Low-voltage wires run from cell to cell in a duct above the switchgear's door, and fitters reach them while the busbars behind are live. This part separates the two, closes the duct's top and carries its front flap.

Use the cell's centreline for x, its front for y (backwards) and the floor for z.

- Tray below: floor up to z 1,862, and a rear flange with its inner face at y 100, up to z 1,935. The flange has three 5 mm rivet holes, at x 0 and ±450, z 1,918.
- Flap hinges: two, at x ±350. Each has a flat leaf, 80 long and 20 high, that sits at y 0 between z 2,059 and 2,079. Two M5 studs point back from it at z 2,067, 30 to either side of its middle. The flap weighs 35 N, hangs 15 mm in front and, when lowered, pulls forward with up to 45 N.
- Flap's earth lead: an M6 lug under the top, at x 280, y 60.
- Next cells' ducts: joined with M8 bolts through the rear wall, at x ±488, z 1,975.

The cell is 1,000 wide and 2,080 high. Leave the space behind y 110 free for fault gas, and the duct's ends open. Indoors, unheated; 600 a year.

Wall, roof and hinge seat come from one sheet of 2 mm galvanised DX51D, turret punched and folded twice. No joint between wall and roof can open toward the busbars, and the bare zinc takes the earth lead without masking.

The rear wall stands inside the tray's flange and is held by three rivets at z 1,918. It starts at z 1,865, just above the tray's inside bend. The roof is 100 mm deep. In front a 21 mm lip turns down, enough for the 20 mm hinge leaves, with two 5.5 mm holes for each. The ends stay open for the wires. A 6 mm hole in the roof takes the earth stud, and two 9 mm holes sit near the wall's ends, for the joints to the next cells' ducts. Left open, as at the end of a row, such a hole lets a wire through to the busbars. So every housing leaves the works with an M8 x 16 hexagon bolt and nut in both holes, and where a duct follows, the same bolt takes the joint. The bolt's head is behind the wall and reaches y 105.3, short of the space for fault gas; the thread ends at y 84, clear of the flap's folded stays. A nut may be undone only while the busbars are dead, as the bolt could drop onto them, and every bolt must be back before they go live.

Lowering the flap bends the wall with at most 35 x 114 + 45 x 151 = 10,800 N·mm. Averaged over 1,000 x 2² / 6 = 667 mm³, that is 16 N/mm².

CAD program (FreeCAD, mm):

```python
"""Screen, placed as in the cell, but with z = 0 at the tray's underside, 1,860 above the floor."""

import FreeCAD as App
import Part
from FreeCAD import Vector

WIDTH, HEIGHT, FRAME_H = 1000, 2080, 1860
HALF = WIDTH / 2
T = 2
BEND_R = 2
EAR = BEND_R + T + 1  # the wall starts this far above the tray's underside, clear of the tray's bend
RIVET_HOLE = 5
M6_STUD = 6
M5_HOLE = 5.5
M8_HOLE = 9
SIDES = (-1, 1)
BACK = Vector(0, 1, 0)
UP = Vector(0, 0, 1)
DUCT_D = 100
SCREEN_LIP = 21
SCREEN_RIVET_X, SCREEN_RIVET_Z = (-450, 0, 450), 58
DUCT_JOINT_X, DUCT_JOINT_Z = 488, 115  # both holes leave the works closed, with a bolt M8 x 16 and nut
PIN_IN = 9
LEAF_STUD_X = 2
LEAF_PITCH = 30
FLAP_PIN_Z = HEIGHT - T - PIN_IN
FLAP_HINGES = (-350, 350)
SCREEN_BOND = (280, 60)


def bend_edges(shape, z):
    """Edges along the full width at height z."""
    return [e for e in shape.Edges if abs(e.Length - WIDTH) < 1e-4 and abs(e.CenterOfMass.z - z) < 1e-4]


def holes(d, axis, points):
    """Round holes through the one wall that each point lies on."""
    return [Part.makeCylinder(d / 2, 4 * T, Vector(*p) - axis * (2 * T), axis) for p in points]


top = HEIGHT - FRAME_H

# Section of a folded sheet, T thick with inside radius BEND_R
section = [
    (DUCT_D, EAR),
    (DUCT_D, top),
    (0, top),
    (0, top - SCREEN_LIP),
    (T, top - SCREEN_LIP),
    (T, top - T),
    (DUCT_D - T, top - T),
    (DUCT_D - T, EAR),
]
points = [Vector(-HALF, y, z) for y, z in section]
screen = Part.Face(Part.makePolygon(points + points[:1])).extrude(Vector(WIDTH, 0, 0))
screen = screen.makeFillet(BEND_R + T, bend_edges(screen, top))
screen = screen.makeFillet(BEND_R, bend_edges(screen, top - T))

cutters = holes(RIVET_HOLE, BACK, [(x, DUCT_D, SCREEN_RIVET_Z) for x in SCREEN_RIVET_X])
cutters += holes(M5_HOLE, BACK, [(x + s * LEAF_PITCH, 0, FLAP_PIN_Z - LEAF_STUD_X - FRAME_H) for x in FLAP_HINGES for s in SIDES])
cutters += holes(M8_HOLE, BACK, [(s * DUCT_JOINT_X, DUCT_D, DUCT_JOINT_Z) for s in SIDES])
cutters += holes(M6_STUD, UP, [(*SCREEN_BOND, top)])
screen = screen.cut(cutters)

result = screen
Part.show(result)
```
